Forty of these are needed a year, to carry push-off force from an ankle pivot to a plate under the toes, along the outside of a shoe. Measured from the pivot's axis (x to the rear, z up), the part lies flat against a hub and is located on it by two 7 mm sleeves at x -31.5, z 0.5 and -19. At x -174, z -91 it turns on a 4 mm pin between two lugs 5.4 mm apart, in two bushes with a 6 mm barrel and a 0.5 mm flange, with 0.2 mm of play at each side. A 4 mm eyelet for a return band sits at x -64, z -2. A 38 mm instep strap loops on at x -54.5, z -45, its width rising 20 deg to the rear. The pin pushes up with 390 N and rearward with 150 N at each step, half as much again at times. A fork 26 mm wide swings about the pivot, 30 deg forward and 45 deg back.

The lugs fix the thickness: 5.4 mm less two flanges and two plays leaves 4 mm. It is 7075-T6 plate, laser-cut oversize and then milled all round, because a laser-cut edge is a poor start for a part that is bent at every step.

Bending is carried by the edges, so a pocket 2.5 mm deep in the inner face leaves a 1.5 mm web between full-thickness rims. The outline tapers from the hub to a 6.5 mm radius round the pin.

The strap passes through a slot 49 × 10 mm with half-round ends, whose straight 39 mm leaves 1 mm to spare over its width, and loops round an 8 mm bar below it. The corner nearest the pivot is rounded to 9.5 mm. That keeps it about 19 mm from the fork's centreline at full forward swing, against the fork's 13.

The sleeve holes are reamed to H7 in the same set-up as the pocket and outline, with a small lead-in on the inner face.

The part in CadQuery (millimetres):

```python
"""Right toe strut, in side view from the pivot's axis: x to the rear, y up (the brief's z), z toward the shoe."""

import math
import cadquery as cq

plate_t = 4
lead_in = 0.3
strap_slot_w = 10
ear_r = 6.5
eyelet_hole = 4.1
toe_pin_at = (-174, -91)
toe_end_r = 6.5
lower_eyelet = (-64, -2)
hub_bolts = [(-31.5, 0.5), (-31.5, -19)]
sleeve_d = 7
toe_pocket = [(-163.5, -89, 3.2), (-86, -52.5, 8), (-79, -43.5, 10), (-43, -30.5, 5), (-43, -5, 5), (-69, -9, 6), (-74, -20.5, 25), (-167, -82.5, 3.2)]
toe_pocket_depth = 2.5
instep_slot_at, instep_slope = (-54.5, -45), 20
instep_slot_l, instep_bar = 49, 8
toe_bush_d = 6


def polar(centre, radius, angle):
    return centre[0] + radius * math.cos(math.radians(angle)), centre[1] + radius * math.sin(math.radians(angle))


def outline(corners):
    """A polygon; a third number rounds its corner."""
    points = [c[:2] for c in corners]
    sketch = cq.Sketch().polygon(points + points[:1])
    for x, y, radius in (c for c in corners if len(c) == 3):
        sketch = sketch.vertices(cq.selectors.NearestToPointSelector((x, y, 0))).fillet(radius).reset()
    return sketch


def toe_strut_blank():
    bar = [polar(polar(instep_slot_at, strap_slot_w / 2 + instep_bar, instep_slope - 90), along, instep_slope) for along in (-25, 33)]
    corners = [polar(toe_pin_at, toe_end_r, -66), (-82, -55.5, 8), (*bar[0], 6), (*bar[1], 13), (-23.5, -22, 30), (-21, 15, 9.5), (-50, -2, 12), (-68, 10, ear_r), (-78, -19.5, 25), polar(toe_pin_at, toe_end_r, 124)]
    base = cq.Workplane("XY").workplane(offset=-plate_t / 2)
    toe_end = base.pushPoints([toe_pin_at]).circle(toe_end_r).extrude(plate_t)
    return (
        base.placeSketch(outline(corners))
        .extrude(plate_t)
        .union(toe_end)
        .faces(">Z")
        .workplane(origin=(0, 0, 0))
        .pushPoints([instep_slot_at])
        .slot2D(instep_slot_l, strap_slot_w, instep_slope)
        .cutBlind(-plate_t)
        .pushPoints([lower_eyelet])
        .hole(eyelet_hole)
        .pushPoints([toe_pin_at])
        .hole(toe_bush_d)
    )


pocket = (
    cq.Workplane("XY")
    .workplane(offset=plate_t / 2 - toe_pocket_depth)
    .placeSketch(outline(toe_pocket))
    .extrude(2 * toe_pocket_depth)
)

result = (
    toe_strut_blank()
    .pushPoints(hub_bolts)
    .cskHole(sleeve_d, sleeve_d + 2 * lead_in, 90)  # H7
    .cut(pocket)
)
```
